When a robot joint overruns its limit, a polyurethane bumper has to hit something solid on the moving link; three such places an arm make 1,350 pieces a year, all to be the same. Each link offers a cast aluminium pad of at least 41 × 31 mm with 23 mm of metal under it, and the bumper, 16 mm wide and up to 38 long, passes between about 3 and 19 mm above the pad, with a wall 19.5 mm above it at the tightest place. In a crash the bumper pushes sideways with an estimated 40 kN, centred 11 mm above the pad, and the block must stay put.

A sideways push of 40 kN would shear screws, so the block is let 8 mm into the pad and the pocket's wall takes the force, on the 29 mm between the block's rounded corners: 40,000 / (29 × 8) = 172 MPa on the aluminium. That is high for a casting, about the yield of a heat-treated one, so the pocket is inspected after a crash. Two M8 screws resist the tipping, with about 40 × 15 / 12.5 / 2 = 24 kN each, so they are renewed after a crash.

It stands 18 mm proud, which covers nearly the whole bumper and leaves 1.5 mm to the wall. The long side, 35 mm, faces the bumper.

C45 keeps its edges under the blow. The section of 35 × 25 with 3 mm corners is that of round-edged flat bar, so each piece is a 26 mm length sawn off, drilled and blackened, with no milling round the outside. Counterbores of Ø14 leave 17.5 mm under the screw heads and sink them just below the top.

The model, in OpenSCAD:

```openscad
// Stop block. z = 0 is its underside, on the pocket's floor 8 mm below the pad's face; x runs along the side that meets the bumper.

$fn = 96;

CLEAR = 9;  // M8

STOP_LONG = 35;
STOP_WIDE = 25;
STOP_HIGH = 26;
STOP_GRIP = 17.5;
STOP_CORNER = 3;
STOP_SCREWS = [[-8, 0], [8, 0]];
STOP_HEAD = 14;

eps = 0.5;

module stop_block() {
    linear_extrude(STOP_HIGH)
        offset(r = STOP_CORNER)
            offset(delta = -STOP_CORNER)
                square([STOP_LONG, STOP_WIDE], center = true);
}

module screw_hole() {
    // screw heads
    translate([0, 0, STOP_GRIP])
        cylinder(d = STOP_HEAD, h = STOP_HIGH - STOP_GRIP + eps);

    // screws
    translate([0, 0, -eps])
        cylinder(d = CLEAR, h = STOP_GRIP + 2 * eps);
}

difference() {
    stop_block();
    for (p = STOP_SCREWS)
        translate(p)
            screw_hole();
}
```
